Behind the upright that carries a robot's camera head, a closed housing must hold the motor that rolls the head and the slip ring for its wires. The datum is the roll axis on the upright's flat back. The slip ring, 12.5 mm across and 22 long, lies on the axis. The gearmotor is 16 mm across and 56 long and lies 16.5 mm below; its face has a 7 mm pilot and two M2 threads 13 mm apart. The motor's pinion runs in the upright, with its shaft's end in a ball bearing there, and drives a wheel on the head's spindle; their mesh depends on your part's position. The gears' room opens to the upright's back, 26 mm across on the axis and 12 mm across at the pinion. The upright has M3 threads 15.3 mm to each side, at 14 and 39 mm below the axis, and 3 mm dowels at 26.5 mm below. Its foot lies 44 mm below the axis. A lid closes the rear. Inside is gas at 0.5 bar, shared with the head; outside is sewage. The motor's reaction is 0.4 N m. Build 150 a year.

The part is a sealed box and also the frame that sets a gear mesh, so I mill it from one 6061 block.

It is 38 mm wide and 60 long, round on top, and ends 43.7 mm below the axis, 0.3 mm above the foot. Without that gap, a tenth too much on either face would lift the housing against its dowels and spoil the mesh; with it, the dowels alone set the height. A 3 mm front wall carries both the motor and the slip ring, so one set-up fixes their 16.5 mm distance. Two dowel holes place that wall on the upright. The motor's two M2 screws see 0.4 / 0.0065 / 2 = 31 N each.

The cavity is wide round the slip ring and narrows toward the motor, which leaves solid corners for four M3 screws. They run the full length and clamp lid, housing and upright together. An O-ring groove in each end face follows the cavity. A 3 mm hole in the front wall lets the gas through from the head.

Both flanks are hollowed 8 mm deep between the screws to save mass; a little over 2 mm of wall remains toward the cavity, and 1.8 mm beside the screw holes.

The model, in build123d:

```python
"""Roll housing. y = 0 on the mount's back; its front wall carries the roll motor and the slip ring."""

import math
from build123d import *

BODY_Z = 176
BODY_H = 42
TOP_Z = BODY_Z + BODY_H
CAMERA_Z = 267
MODULE = 0.5
WHEEL_TEETH = 48
PINION_TEETH = 18
SERVO_PCD = 13
SERVO_WALL = 3
GAS_VENT = (3, 10)
MOUNT_FOOT = (58, -18, 26, 5)
ROLL_BOX_W = 38
ROLL_BOX_L = 60
ROLL_FLANK = 8
ROLL_CENTRES = MODULE * (WHEEL_TEETH + PINION_TEETH) / 2
FOOT_Z = TOP_Z - CAMERA_Z
ROLL_FLOOR = FOOT_Z + MOUNT_FOOT[3]
ROLL_GAP = 0.3  # the housing stands clear of the mount's foot, so that the dowels alone set its height
CLEAR = {2: 2.4, 2.5: 2.9, 3: 3.4, 4: 4.5, 5: 5.5}
GROOVE = {1: (1.6, 0.78), 1.5: (2.1, 1), 2: (2.7, 1.55)}
AHEAD = (0, -1, 0)
ASTERN = (0, 1, 0)
HANGS = (Align.CENTER, Align.CENTER, Align.MAX)
SIDES = (1, -1)


def polar(r, angle):
    return r * math.cos(math.radians(angle)), r * math.sin(math.radians(angle))


def pairs(points):
    return [(s * x, y) for x, y in points for s in SIDES]


def at_y(points, y):
    return [(x, y, z) for x, z in points]


def facing(points, out):
    """Places at these points, with z along out."""
    return [Plane(p, z_dir=out).location for p in points]


ROLL_SCREWS, ROLL_DOWELS = pairs([(15.3, -14), (15.3, -39)]), pairs([(15.3, -26.5)])  # the dowels set the gears' centres
SERVO_SCREWS = [(0, s * SERVO_PCD / 2) for s in SIDES]


def drill(points, out, d, depth):
    with Locations(*facing(points, out)):
        Cylinder(d / 2, depth, align=HANGS, mode=Mode.SUBTRACT)


def countersink(points, out, thread, depth):
    """A through hole for an ISO 10642 screw."""
    drill(points, out, CLEAR[thread], depth)
    with Locations(*facing(points, out)):
        Cone(CLEAR[thread] / 2, 1.12 * thread, 1.12 * thread - CLEAR[thread] / 2, align=HANGS, mode=Mode.SUBTRACT)


def rounded(x, y, r, plane=Plane.XY):
    """A sketch: the rectangle between the limits x and y, with round corners."""
    with BuildSketch(plane) as sketch:
        with Locations((sum(x) / 2, sum(y) / 2)):
            RectangleRounded(x[1] - x[0], y[1] - y[0], r)
    return sketch.sketch


def seal_groove(outline, cord, way):
    """Cuts an O-ring's groove; outline(grow) is the sketch that the ring follows."""
    width, depth = GROOVE[cord]
    extrude(outline(width / 2) - outline(-width / 2), depth, dir=way, mode=Mode.SUBTRACT)


def roll_outline():
    with BuildSketch(Plane.XZ) as sketch:
        Circle(ROLL_BOX_W / 2)
        Rectangle(ROLL_BOX_W, -ROLL_FLOOR - ROLL_GAP, align=(Align.CENTER, Align.MAX))
    return sketch.sketch


def roll_seal(grow=0.0, y=0.0):
    """Round the gears and the motor: wide at the wheel, narrow at the pinion."""
    with BuildSketch(Plane.XZ.offset(-y)) as sketch:
        with BuildLine():
            wheel, pinion, lean = 15.5 + grow, 8.1 + grow, math.degrees(math.asin(7.4 / 24))
            low = lambda a: Vector(0, -24) + Vector(*polar(pinion, a))
            ThreePointArc(polar(wheel, -lean), (0, wheel), polar(wheel, 180 + lean))
            Line(polar(wheel, 180 + lean), low(180 + lean))
            ThreePointArc(low(180 + lean), low(270), low(-lean))
            Line(low(-lean), polar(wheel, -lean))
        make_face()
    return sketch.sketch


motor_screws = [(x, z - ROLL_CENTRES) for x, z in SERVO_SCREWS]
with BuildPart() as part:
    extrude(roll_outline(), -ROLL_BOX_L)
    extrude(roll_seal(-1.8, ROLL_BOX_L), ROLL_BOX_L - SERVO_WALL, mode=Mode.SUBTRACT)
    seal_groove(roll_seal, 1, ASTERN)
    seal_groove(lambda grow: roll_seal(grow, ROLL_BOX_L), 1, AHEAD)
    drill([(0, 0, 0)], AHEAD, 12.6, SERVO_WALL)
    drill([(0, 0, GAS_VENT[1])], AHEAD, GAS_VENT[0], SERVO_WALL)
    drill([(0, 0, -ROLL_CENTRES)], AHEAD, 7.1, SERVO_WALL)
    countersink(at_y(motor_screws, 0), AHEAD, 2, SERVO_WALL)
    drill(at_y(ROLL_SCREWS, 0), AHEAD, CLEAR[3], ROLL_BOX_L)
    drill(at_y(ROLL_DOWELS, 0), AHEAD, 3.1, 4.5)
    for s in SIDES:  # hollow flanks
        extrude(rounded((8, ROLL_BOX_L - 4), (-35.5, -17.5), 4.2, Plane.YZ.offset(s * ROLL_BOX_W / 2)), -s * ROLL_FLANK, mode=Mode.SUBTRACT)

result = part.part
```
